- Foot and bumper under each motor of a quadcopter.
- Datum: motor axis at the arm's underside.
- The arm ends in a disc 62 mm across and 8 mm thick. It leaves the disc through a neck up to 39.3 mm wide.
- A 16 mm hole through the arm, on the motor's axis, takes the motor's pilot. A key reaches the shaft's screw through it from below, so the part must leave it open.
- Four metal bushes, 7 mm across, stand on a 30 mm circle at 45 degrees to the arm and carry the clamp of the motor screws. The part must keep them captive. Their flanges and screw heads reach 5 mm below the arm.
- A cable tie crosses the underside 30.5 mm from the axis, toward the body. Its head hangs 3.6 mm down.
- Other bolt heads on the craft hang 5.2 mm below the arms and must not touch the ground.
- Worst landing: the whole 11 kg on one foot, 108 N, on gravel, down to -20 °C.
- Needed: 8,000 a year.

Gravel and knocks call for something soft and tough, so the guard is moulded in TPU; 8,000 a year carries the mould.

A ring 54 mm across reaches 13 mm below the arm, which keeps the lowest bolt heads 7.8 mm off flat ground while the arms are unbent. With a 2.5 kg pack on, the soft arms sag about 6 mm, which leaves the heads 1.8 mm off the ground. A foot of 8 mm would be 3.2 mm too short for that, and the heads would touch. Just above its rounded lower edge the ring has about 390 mm² of section, so 108 N gives only 0.28 MPa.

A rim wraps about 275 degrees of the arm's disc and rises 2 mm above it. Its seat is 61.7 mm at the bottom for a 62 mm disc, and the bush holes are 6.7 mm for 7 mm bushes. The guard therefore holds its bushes and stays on the arm by itself until the screws are in.

The rim opens 42 mm wide for the neck. The 2 mm floor is cut away where the tie passes. The mould parts at the top of the floor, and the walls taper away from there.

The model, in build123d:

```python
"""Motor guard."""

import math
from build123d import *

ARM_T = 8
ARM_Z = 13  # underside of the arms, on the guards' feet; keeps the bolt heads off the ground when the arms sag
ARM_PAD_D = 62
ARM_SHAFT_HOLE = 16  # takes the motor's pilot
MOTOR_PCD = 30  # motor face: four M4 on a 30 mm circle
GUARD_D, GUARD_FLOOR, GUARD_RIM, GUARD_GAP, FOOT_D, FOOT_WALL = 68.5, 2, 2, 42, 54, 3
BUSH_D = 7
GUARD_GRIP = 0.3  # on diameter: the guard keeps its bushes and stays on the arm until its screws are in
SMALL_TIE_W = 2.5
MOTOR_TIE_AT = 30.5
MOTOR_TIE_Y = 10.3


def square(side, y=0):
    return [(sx * side / 2, y + sy * side / 2) for sx in (1, -1) for sy in (1, -1)]


def rounded(points, plane=Plane.XY):
    """A polygon from (x, y) or (x, y, corner radius)."""
    with BuildSketch(plane) as shape:
        with BuildLine():
            FilletPolyline([p[:2] for p in points], radius=[p[2] if len(p) > 2 else 0 for p in points], close=True)
        make_face()
    return shape.sketch


def turned(profile, mode=Mode.ADD):
    """Revolves a profile of (radius, z) about z in the part that is being built."""
    return revolve(rounded(profile, Plane.XZ).face(), Axis.Z, mode=mode)


def holes(places, d):
    with Locations(*places):
        Cylinder(d / 2, 200, mode=Mode.SUBTRACT)


MOTOR_HOLES = square(MOTOR_PCD / math.sqrt(2))

seat, r, foot, top = (ARM_PAD_D - GUARD_GRIP) / 2, GUARD_D / 2, FOOT_D / 2, ARM_T + GUARD_RIM
with BuildPart() as guard:
    turned([(ARM_SHAFT_HOLE / 2, 0), (ARM_SHAFT_HOLE / 2, -GUARD_FLOOR), (foot - FOOT_WALL, -GUARD_FLOOR, 0.8), (foot - FOOT_WALL + 0.3, -ARM_Z, 0.8),
            (foot - 0.3, -ARM_Z, 0.8), (foot, -GUARD_FLOOR, 0.8), (r - 0.1, -GUARD_FLOOR, 1.5), (r, 0), (r - 0.3, top, 1.4), (seat + 0.2, top, 1), (seat, 0)])
    extrude(rounded([(-GUARD_GAP / 2, 0), (GUARD_GAP / 2, 0), (GUARD_GAP / 2 + 1, top + 1), (-GUARD_GAP / 2 - 1, top + 1)], Plane.YZ).face(),
            amount=r + 1, dir=(1, 0, 0), mode=Mode.SUBTRACT)  # the arm's way out
    with Locations((MOTOR_TIE_AT - SMALL_TIE_W, 0, -GUARD_FLOOR - 0.1)):  # room for the tie
        Box(10, 2 * MOTOR_TIE_Y + 5, GUARD_FLOOR + 0.2, align=(Align.MIN, Align.CENTER, Align.MIN), mode=Mode.SUBTRACT)
    holes(MOTOR_HOLES, BUSH_D - GUARD_GRIP)

result = guard.part
```
